- The long upper member on one side of a table that squares sheet-metal blanks.
- Datum: the table's middle, measured along the rail. It lies on three legs, 80 mm square, at -1,210, 0 and +1,210 mm. Their tops are 605 mm above the floor; the rail's top must be at 685.
- Cross members, 80 mm high, butt against its inner face above each leg.
- The deck is held by M8 screws at ±300 and ±1,050 mm, on a line 20 mm inward of the rail's axis.
- Load: about 800 N over the whole length, from half the deck, its pushers and the heaviest blank.
- The table may be 2,500 mm long, with whatever closes the rail's ends.
- Legs and brackets must be adjustable on assembly. Indoors.
- Needed: 120 a year.

At 120 pieces a year a welded and machined frame would cost more than it gives. Slotted 6063 profile is bought straight and needs one saw cut at each end. Its slots take the leg brackets and the deck's screws wherever they fall, so there is nothing to drill.

The 80 x 80 section fits the legs' width and the 80 mm from their tops up to 685, and its slots lie 20 mm off the axis, on the deck's screw line. Stiffness is ample: top and bottom skins alone give 3.8e5 mm4. With half of the load, 400 N, at the middle of one 1,210 mm bay, it sags 0.6 mm at most.

I cut it to 2,492 mm. That leaves 4 mm at each end for a plastic cap, so no sharp sawn end stands at thigh height.

The part in build123d (millimetres):

```python
"""Side rail."""

import math
from build123d import *

CORE = {4: 3.3, 5: 4.2, 6: 5, 8: 6.8, 10: 8.5, 12: 10.2, 16: 14}
SLOT_W, SLOT_LIP, SLOT_DEEP = 8.2, 4.5, 12.2
SLOT_LEDGE, SLOT_ROOM, SLOT_FLOOR = 7, 12, 5.8  # half widths
GRID, SKIN, PROFILE_R, NODE, RIB = 40, 2, 3, 12.4, 2.5
CAP_T = 4
TABLE_L = 2500
TABLE_PROFILE = 80
SIDE_RAIL_L = TABLE_L - 2 * CAP_T


def row(count, pitch, y=0, x=0):
    return [(x + (k - (count - 1) / 2) * pitch, y) for k in range(count)]


def outline_of(points, plane=Plane.XY):
    with BuildSketch() as outline:
        with BuildLine():
            Polyline(*points, close=True)
        make_face()
    return plane * outline.sketch


def mirrored(half):
    return [*half, *((-x, y) for x, y in reversed(half))]


def slot_shape(deep):
    knee = deep - SLOT_ROOM + SLOT_FLOOR
    return outline_of(mirrored([(SLOT_W / 2, 0), (SLOT_W / 2, -SLOT_LIP), (SLOT_LEDGE, -SLOT_LIP), (SLOT_LEDGE, -SKIN), (SLOT_ROOM, -SKIN), (SLOT_ROOM, -knee), (SLOT_FLOOR, -deep)]))


def slot_lining(deep, wall):
    knee, mitre = deep - SLOT_ROOM + SLOT_FLOOR, 0.4 * wall
    return outline_of(mirrored([(SLOT_ROOM + wall, 0), (SLOT_ROOM + wall, -knee - mitre), (SLOT_FLOOR + mitre, -deep - wall)]))


def slot_places(face, turn, offsets):
    return [Rot(0, 0, turn) * Pos(u, face) for u in offsets]


def profile_section(w, h):
    """A light slot 8 profile on the 40 mm grid; the square 80 has a middle port for an M12 foot."""
    across, along = ([u for u, _ in row(size // GRID, GRID)] for size in (w, h))
    slots = [s for turn in (0, 180) for s in slot_places(h / 2, turn, across) + slot_places(w / 2, turn + 90, along)]
    nodes = [(x, y) for x in across for y in along]
    with BuildSketch() as section:
        RectangleRounded(w, h, PROFILE_R)
        Rectangle(w - 2 * SKIN, h - 2 * SKIN, mode=Mode.SUBTRACT)
        with Locations(*slots):
            add(slot_lining(SLOT_DEEP, SKIN))
        with Locations(*nodes):
            Rectangle(NODE, NODE)
        if w == h == TABLE_PROFILE:
            for turn in (45, -45):
                Rectangle(GRID * math.sqrt(2), RIB, rotation=turn)
            Circle(CORE[12] / 2 + 2 * SKIN)
            Circle(CORE[12] / 2, mode=Mode.SUBTRACT)
        elif h > GRID:
            with Locations(*[(x, 0) for x in across]):
                Rectangle(RIB, GRID)
        with Locations(*slots):
            add(slot_shape(SLOT_DEEP), mode=Mode.SUBTRACT)
        with Locations(*nodes):
            Circle(CORE[8] / 2, mode=Mode.SUBTRACT)
    return section.sketch


w = TABLE_PROFILE
h = TABLE_PROFILE
length = SIDE_RAIL_L

with BuildPart() as bar:
    extrude(profile_section(w, h), length / 2, both=True)

result = bar.part
```
